- Where a servo's lead leaves its case, this piece keeps water out and stops the lead from chafing or kinking.
- Datum: the lead's centre at the case's outer end face; x points outward, z up.
- Lead: three round wires side by side, 1.4 mm each, 1.4 mm apart.
- Notch in the bottom cover: 5.9 wide, z -1.5 to 1.5, through a wall 2.2 thick, open at the top.
- The case above closes the notch at z 1.5. Its end is sunk 0.62 behind a 0.4 rim.
- A 0.8 mm sealing cord crosses above the notch, 0.4 to 1.35 behind the face. The step that backs it, 0.57 high, is missing across the notch.
- A circuit board's edge stands 3.35 behind the face.
- Tugs and bending from any side; oil, mud, spray.
- 50,000 a year.

It has to seal against a notch, a lid and three wires at once, so it is moulded in nitrile rubber, which also stands oil.

Neck and wire holes are made tight. The neck is 6.2 x 3.3 mm in a 5.9 x 3 mm notch, and the wires' holes are 1.25 mm for 1.4 mm wires, joined by a 0.5 mm web. Closing the case squeezes the neck round the lead.

Flanges trap it in the wall: 1.3 mm thick outside, 0.9 mm inside, both 7.4 mm wide. The inner one ends 3.1 mm behind the face, just short of the board. A ridge on top stands 0.42 mm above the neck, which brings it 0.57 mm above the notch, level with the missing step, so the cord is backed across the notch as well. Outside, a 3.6 mm sleeve tapers from 6.1 x 3.3 to 5.6 x 3 mm, which spreads the lead's bend.

The model, in build123d:

```python
"""Grommet."""

import functools
from build123d import *

WALL, LIP = 1.3, 0.8  # outer wall, and the locating lip inside it
PLAY = 0.05
GLAND_H = 0.62
LIP_INSET = WALL + PLAY
ROOM_INSET = WALL + PLAY + LIP
WIRE_D = 1.4
NECK_W, NECK_H, INNER_FLANGE = 5.9, 3, (0.9, 7.4, 1)  # flange: thickness, width, drop below the notch's floor
NECK_SQUEEZE, WIRE_GRIP, WIRE_WEB = 0.15, 0.15, 0.5  # the neck is drawn oversize and its way undersize, to seal and hold the ribbon
FLANGE_T, FLANGE_W, FLANGE_H, FLANGE_RISE = 1.3, 7.4, 5.4, 0.3
SLEEVE_L, SLEEVE_ROOT, SLEEVE_TIP = 3.6, (6.1, 3.3), (5.6, 3)


def ribbon_way(x):
    """The grommet's hole, which follows the ribbon's three wires."""
    with BuildSketch(Plane.YZ.offset(x)) as outline:
        with GridLocations(WIRE_D, 0, 3, 1):
            Circle((WIRE_D - WIRE_GRIP) / 2)
        Rectangle(2 * WIRE_D, WIRE_WEB)
    return outline.sketch


@functools.cache
def make_grommet():
    """Its origin is where the lead passes the case's end face."""
    thick, wide, drop = INNER_FLANGE
    neck_l = ROOM_INSET + PLAY
    with BuildPart() as grommet:
        with BuildSketch(Plane.YZ):
            with Locations((0, FLANGE_RISE)):
                RectangleRounded(FLANGE_W, FLANGE_H, 0.8)
        extrude(amount=FLANGE_T)
        fillet(grommet.edges().group_by(Axis.X)[-1], 0.4)
        for x, size in ((FLANGE_T, SLEEVE_ROOT), (FLANGE_T + SLEEVE_L, SLEEVE_TIP)):
            with BuildSketch(Plane.YZ.offset(x)):
                RectangleRounded(*size, 0.8)
        loft()
        # Neck, inner flange, and the ridge that carries the joint ring's gland across the notch
        Box(neck_l, NECK_W + 2 * NECK_SQUEEZE, NECK_H + 2 * NECK_SQUEEZE, align=(Align.MAX, Align.CENTER, Align.CENTER))
        with Locations((-neck_l, 0, NECK_H / 2 + NECK_SQUEEZE)):
            Box(thick, wide, NECK_H + NECK_SQUEEZE + drop, align=(Align.MAX, Align.CENTER, Align.MAX))
        with Locations((-LIP_INSET, 0, NECK_H / 2)):
            Box(neck_l + thick - LIP_INSET, NECK_W + 2 * NECK_SQUEEZE, GLAND_H - PLAY, align=(Align.MAX, Align.CENTER, Align.MIN))
        extrude(ribbon_way(0), amount=FLANGE_T + SLEEVE_L, both=True, mode=Mode.SUBTRACT)
    return grommet.part


result = make_grommet()
```
